Behind a lock cylinder sits the plate that a spring-loaded bolt catches. Pulling the door lever pulls this plate outward against the bolt with 565 N. Turning the key by 90 degrees must free it with the bolt still in place.

Measure from the cylinder's axis and from the shoulder of its plug. The plug ends in a tail 7.2 mm in diameter with flats 5.8 apart, 3.2 long, with an M4 screw and a 9 mm washer behind. The bolt is 5 wide. At rest its tip is 5.2 from the axis; a tooth runs from there to 6.4, its rear face 0.5 in front of the shoulder. Beyond it, to 10.4, is a notch with its floor 1.0 in front. Your part must hook the tooth until the lever is pressed in. The withdrawn tip is at 10.2.

On closing, you push the bolt aside by its 45 degree front ramp. The pocket allows a radius of 10. Quantity: 20,000 a year.

Wear on the ramp and a load on a small edge call for hard steel, and the shape is a flat outline with one raised lip. I press and sinter it, with a separate punch under the lip, then tumble, harden, resin seal and nickel plate it.

The plate is 3.5 mm thick and 9 mm wide and reaches 9.3 mm from the axis. That leaves 0.9 mm to the withdrawn bolt. Turned by 90 degrees, its side is only 4.5 mm from the axis and passes the resting tip by 0.7 mm.

The lip is 1 mm high and lies between radii of 7.7 and 9.3 mm. It rests on the notch's floor and overlaps the tooth by 0.5 mm. Because it is an arc about the plug, the key slides it out sideways without lifting anything.

The rear edge is bevelled at 45 degrees like the ramp, but a 0.3 mm flat outside the bevel, which spares the punch a sharp edge, keeps the bevel off the ramp. The square corner at 9.3 mm does the rubbing, so the tumbling must round it before the part is hardened. The webs beside the hole are about 1.5 mm wide, the thinnest place, so a pull test should prove them.

The model, in CadQuery:

```python
"""Keeper. Z is the plug's axis, with the front toward +Z and the bolt toward +Y; the plug's shoulder is at z = -8.8."""

import math

import cadquery as cq

KEY_PLAY = 0.1
PLUG_TAIL = (7.2, 5.8)
KEEPER_R, KEEPER_W, KEEPER_REACH, KEEPER_Z, KEEPER_T, LIP_R, LIP_H = 5.2, 9, 9.3, -8.8, 3.5, 7.7, 1


def double_d(d, flats, play=0):
    return cq.Sketch().circle((d + play) / 2).rect(flats + play, 2 * d, mode="i")


def keeper_outline(plane):
    x = KEEPER_W / 2
    low = -math.sqrt(KEEPER_R**2 - x**2)
    high = math.sqrt(KEEPER_REACH**2 - x**2)
    return (
        plane.moveTo(-x, low)
        .threePointArc((0, -KEEPER_R), (x, low))
        .lineTo(x, high)
        .threePointArc((0, KEEPER_REACH), (-x, high))
        .close()
    )


def keeper_hole():
    return double_d(*PLUG_TAIL, KEY_PLAY)


back = KEEPER_Z - KEEPER_T

keeper = (
    keeper_outline(cq.Workplane("XY", origin=(0, 0, back)))
    .extrude(KEEPER_T + LIP_H)
    .edges("|Z")
    .edges(">Y")
    .fillet(0.5)
)

recess = cq.Workplane("XY", origin=(0, 0, KEEPER_Z)).circle(LIP_R).extrude(LIP_H)
keeper = keeper.cut(recess)

# lead-in
lead_in = (
    cq.Workplane("XZ")
    .polyline([
        (0, back),
        (KEEPER_REACH - 1.3, back),
        (KEEPER_REACH - 0.3, back + 1),
        (12, back + 1),
        (12, 0),
        (0, 0),
    ])
    .close()
    .revolve(360, (0, 0, 0), (0, 1, 0))
)
keeper = keeper.intersect(lead_in)

hole = cq.Workplane("XY", origin=(0, 0, back)).placeSketch(keeper_hole()).extrude(KEEPER_T)
keeper = keeper.cut(hole)

result = keeper
```
